- Seats a satellite receiver on a 3 mm metal roof, in full sun and rain.
- Datum: the roof's top, on the receiver's axis.
- Receiver: 0.95 kg. Its foot is 46 mm across and flares to 114 mm over 62 mm of height. Its 5/8-11 thread is 18 mm deep.
- Bolt: 38.1 mm long, from below, with a 3.5 mm spring washer under the roof. It must not bottom.
- A cable plug leaves the receiver at the rear, 30 mm above its foot.
- The neck is to be shielded on the right; the other sides stay open.
- Vehicle shocks of 3 g.
- Five a year.

The bolt sets the height. Of its 38.1 mm, washer and roof take 6.5; with 16 mm of adapter, 15.6 mm enter the 18 mm thread. Laid straight on the roof, the receiver would meet a bolt that bottoms long before it clamps.

The base is a disc 50 mm across with a 16.5 mm hole, a little wider than the receiver's foot. A shield grows from it over 110° and follows the flare up to 40 mm above the roof. It stays clear of the neck, so it carries no load, and it leaves the rear free for the plug.

That shape, five times a year, suits printing. ASA stands sunlight. The piece is printed upright and solid, because the bolt squeezes it: 10 N m makes about 3 kN, or 2 MPa on the foot. The spring washer makes up for some creep.

CAD program (build123d, mm):

```python
"""Receiver adapter."""

from functools import cache
from build123d import *

RECEIVER_W = 118
RECEIVER_FOOT_D = 46
ADAPTER_D, ADAPTER_H, ADAPTER_COLLAR = 58, 16, 24
UP = (Align.CENTER, Align.CENTER, Align.MIN)


def outline(corners, plane=Plane.XY):
    """A sketch through corners (x, y), rounded where a radius follows: (x, y, r)."""
    with BuildSketch() as sketch:
        Polygon(*[c[:2] for c in corners], align=None)
        for x, y, radius in (c for c in corners if len(c) == 3):
            fillet(sketch.vertices().sort_by_distance((x, y, 0))[0], radius)
    return plane * sketch.sketch


RECEIVER_FLARE = 62  # height over which the body widens


@cache
def make_adapter():
    """Lifts the receiver off the roof and shields its neck without touching it.

    The shield is drawn from +x round past +y. On the roof, where x points forward and y to the left,
    the piece is turned by 205 degrees, anticlockwise from above, which brings the shield to the right.
    """
    with BuildPart() as adapter:
        Cylinder(ADAPTER_D / 2 - 4, ADAPTER_H, align=UP)
        top, foot = ADAPTER_H + ADAPTER_COLLAR, RECEIVER_FOOT_D / 2 + 3
        lip = foot + ADAPTER_COLLAR * (RECEIVER_W - RECEIVER_FOOT_D) / 2 / RECEIVER_FLARE + 2
        collar = [(ADAPTER_D / 2 - 6, 0), (ADAPTER_D / 2 + 1, 0), (ADAPTER_D / 2 + 1, ADAPTER_H), (lip + 3, top - 3), (lip + 3, top), (lip - 1, top),
                  (lip - 1, top - 2), (foot, ADAPTER_H), (ADAPTER_D / 2 - 6, ADAPTER_H)]
        revolve(outline(collar, Plane.XZ), Axis.Z, 110)
        Hole(16.5 / 2)
    return adapter.part


result = make_adapter()
```
